The carriage joins a slide's guide block, its ball nut and the user's tooling, which bolts on with M5 screws and 5 mm dowels 36 mm above the block; 1,000 are made a year, for indoor use. Heights are from the block's top and sides from its middle: the block is 40 wide and 60.4 long, with M3 threads on a 28 mm square; the nut's axis is 12.5 up, its body 24 x 38.5, its flange 40 wide, 30 high, with four M4 holes at ±13.9 and ±8, and it must shift 0.18 mm any way before tightening. A fixed cover 52 wide, from 27.5 to 34 up, hangs over it, with side panels reaching 19 up and frame walls 49 apart, while two buffers (M3, ±16, 13.5 up) and a flag (two M2.5, 9 apart, on one side) ride along. It carries 177 N, 430 N lengthwise at 65 mm above the tooling face, and 2,100 N on the buffers.

The load has to get round the cover, so the carriage is a body 47 mm wide with a 5.5 mm slab running out through the side gaps, 2 mm above the panels and 1 mm below the cover. The slab turns up into wings 8 mm wide, 1 mm clear of the cover. Tooling threads sit at ±25 along and ±31 across, with a dowel hole between. Only 1.5 mm of wing is left beside each M5, so these threads mustn't be forced.

I mill it in one piece from 6061-T6, so that block seat, nut bore and load face keep their places. A 2.5 mm lip on one side aligns it to the block.

The nut's bore is 24.4 mm, which gives 0.2 mm each way. Its floor would be a 0.3 mm skin, so a 10 mm slot opens it there; the roof keeps 1.8 mm. A 4 mm boss carries the nut's flange past the end of the block. The block's screws go in from above before the nut, which then overhangs the edges of two heads.

The part in CadQuery (millimetres):

```python
"""Carriage.

z is up from the slide's mounting face, so the block's top is at z = 19.5; x runs from the motor end, which has the buffers, to the far end, where the nut goes in.
"""

import math
import cadquery as cq


class Metric:
    def __init__(self, d, pitch, clear, head_bore):
        self.d = d
        self.pitch = pitch
        self.clear = clear  # clearance hole
        self.head_bore = head_bore  # counterbore for a socket cap head

    @property
    def core(self):
        return self.d - self.pitch


M2_5 = Metric(2.5, 0.45, 2.9, 5)
M3 = Metric(3, 0.5, 3.4, 6)
M4 = Metric(4, 0.7, 4.5, 8)
M5 = Metric(5, 0.8, 5.5, 10)
DRILL_POINT = 140
RUN_OUT = 2  # pitches of drilled hole under a tap
LEAD_IN = 0.5  # chamfer on the nut's seat and the lip
EDGE = 0.3  # chamfer on small fits
AXIS_Z = 32
REAM_STOCK, REAM_RUN_OUT = 0.2, 1
CHANNEL_W = 49
SEAT_Z = 5.5
NUT_D, NUT_BODY_L = 24, 38.5
NUT_FLANGE_D = 40
NUT_PCD, NUT_HOLE_ANGLE, NUT_TAP = 32, 30, 8.5
NUT_SCREW_Y, NUT_SCREW_DZ = (NUT_PCD / 2 * f(math.radians(NUT_HOLE_ANGLE)) for f in (math.cos, math.sin))
BLOCK_W = 40
BLOCK_H = 14
BLOCK_SCREW_PITCH = 28
CARRIAGE_L = 60
WING_IN, WING_OUT, WING_TOP = 27, 35, 55.5
WING_Z0, WING_CHAMFER, WING_EDGE = 40.5, 6, 0.5
LOAD_PITCH, LOAD_TAP, LOAD_DOWEL_D, LOAD_DOWEL_DEPTH = 25, 8, 5, 6  # load face: M5, and H7 between
LOAD_Y = (WING_IN + WING_OUT) / 2
CARRIAGE_W, DECK_Z = CHANNEL_W - 2, 46
CARRIAGE_Z0 = SEAT_Z + BLOCK_H
LIP_H = 2.5  # reference edge for the block
RELIEF_W, RELIEF_H = 10, 4.5  # opens the nut's seat over the block; the bore stays closed at the motor end
BLOCK_SCREW_SEAT = CARRIAGE_Z0 + 3  # the heads lie below the nut, which goes in after them
BOSS_L = 4  # keeps the nut's flange clear of the block's end
NUT_SEAT_D, NUT_SEAT_L = NUT_D + 0.4, NUT_BODY_L + 1.5  # the nut finds the screw's axis before it is tightened
PASSAGE_D = 20  # for the screw
BUFFER_TAP = 6
CARRIAGE_BUFFER_Y, CARRIAGE_BUFFER_Z = 16, 33
FLAG_SCREW_PITCH, FLAG_SCREW_Z = 9, 51


def both_sides(half):
    """A symmetric section from the corners (y, z) of its +y half."""
    return [*half, *((-y, z) for y, z in reversed(half))]


WING_RIM = [  # from under the wing, round its outside, to the inner edge of the load face
    (WING_OUT - WING_CHAMFER, WING_Z0), (WING_OUT, WING_Z0 + WING_CHAMFER), (WING_OUT, WING_TOP - WING_EDGE),
    (WING_OUT - WING_EDGE, WING_TOP), (WING_IN + WING_EDGE, WING_TOP)]


def turned(places, profile):
    """A round tool at each place, from its profile (radius, height) below the surface."""
    points = [(0, 0), *profile, (0, profile[-1][1])]
    if profile[-1][0] == 0:
        points.pop()
    tool = cq.Workplane("XZ").polyline(points).close().revolve(360, (0, 0), (0, 1)).val()
    return places.eachpoint(lambda place: tool.moved(place), True)


def drilled(d, depth):
    """The profile of a drilled hole's end."""
    point = d / 2 / math.tan(math.radians(DRILL_POINT / 2))
    return [(d / 2, -depth), (0, -depth - point)]


def tapped(places, thread, depth):
    return turned(places, [
        (thread.d / 2, 0), (thread.d / 2, -depth), (thread.core / 2, -depth),
        *drilled(thread.core, depth + RUN_OUT * thread.pitch)])


def seat(d, depth, lead_in=LEAD_IN):
    """The profile of a flat-bottomed bore with a lead-in."""
    return [(d / 2 + lead_in, 0), (d / 2, -lead_in), (d / 2, -depth)]


def reamed(places, d, depth):
    drill = round(d - REAM_STOCK, 1)
    return turned(places, [*seat(d, depth, EDGE), (drill / 2, -depth), *drilled(drill, depth + REAM_RUN_OUT)])


half, side = CARRIAGE_L / 2, CARRIAGE_W / 2
outline = both_sides([
    (side, CARRIAGE_Z0), (side, WING_Z0), *WING_RIM, (WING_IN, WING_TOP - WING_EDGE), (WING_IN, DECK_Z)])

carriage = cq.Workplane("YZ").polyline(outline).close().extrude(half, both=True)
carriage = (
    carriage.faces("<X or >X").edges()
    .filter(lambda edge: abs(edge.Center().y) > WING_OUT - WING_CHAMFER)
    .chamfer(WING_EDGE)
)

lip = (
    cq.Workplane(origin=(0, BLOCK_W / 2, CARRIAGE_Z0 - LIP_H))
    .box(CARRIAGE_L, side - BLOCK_W / 2, LIP_H, centered=(True, False, False))
)
carriage = carriage.union(lip).edges("|X").edges("<Z").edges("<Y").chamfer(LEAD_IN)

boss = (
    cq.Workplane(origin=(half, 0, CARRIAGE_Z0))
    .box(BOSS_L, NUT_FLANGE_D, DECK_Z - CARRIAGE_Z0, centered=(False, True, False))
)
carriage = carriage.union(boss)

far = cq.Workplane("YZ", origin=(half + BOSS_L, 0, AXIS_Z))
carriage = carriage.cut(turned(far.pushPoints([(0, 0)]), seat(NUT_SEAT_D, NUT_SEAT_L)))
carriage = carriage.copyWorkplane(far).pushPoints([(0, 0)]).hole(PASSAGE_D)

relief = (
    cq.Workplane(origin=(half + BOSS_L - NUT_SEAT_L / 2, 0, CARRIAGE_Z0))
    .slot2D(NUT_SEAT_L + RELIEF_W, RELIEF_W)
    .extrude(RELIEF_H)
)
carriage = carriage.cut(relief)

carriage = carriage.cut(tapped(far.rarray(2 * NUT_SCREW_Y, 2 * NUT_SCREW_DZ, 2, 2), M4, NUT_TAP))

motor = cq.Workplane("ZY", origin=(-half, 0, CARRIAGE_BUFFER_Z))
carriage = carriage.cut(tapped(motor.rarray(1, 2 * CARRIAGE_BUFFER_Y, 1, 2), M3, BUFFER_TAP))

carriage = (
    carriage.copyWorkplane(cq.Workplane(origin=(0, 0, DECK_Z)))
    .rarray(BLOCK_SCREW_PITCH, BLOCK_SCREW_PITCH, 2, 2)
    .cboreHole(M3.clear, M3.head_bore, DECK_Z - BLOCK_SCREW_SEAT, DECK_Z)
)

load = cq.Workplane(origin=(0, 0, WING_TOP))
carriage = carriage.cut(tapped(load.rarray(2 * LOAD_PITCH, 2 * LOAD_Y, 2, 2), M5, LOAD_TAP))
carriage = carriage.cut(reamed(load.rarray(1, 2 * LOAD_Y, 1, 2), LOAD_DOWEL_D, LOAD_DOWEL_DEPTH))

carriage = (
    carriage.copyWorkplane(cq.Workplane("XZ", origin=(0, -WING_OUT, FLAG_SCREW_Z)))
    .rarray(FLAG_SCREW_PITCH, 1, 2, 1)
    .hole(M2_5.d, WING_OUT - WING_IN)
)

result = carriage
```
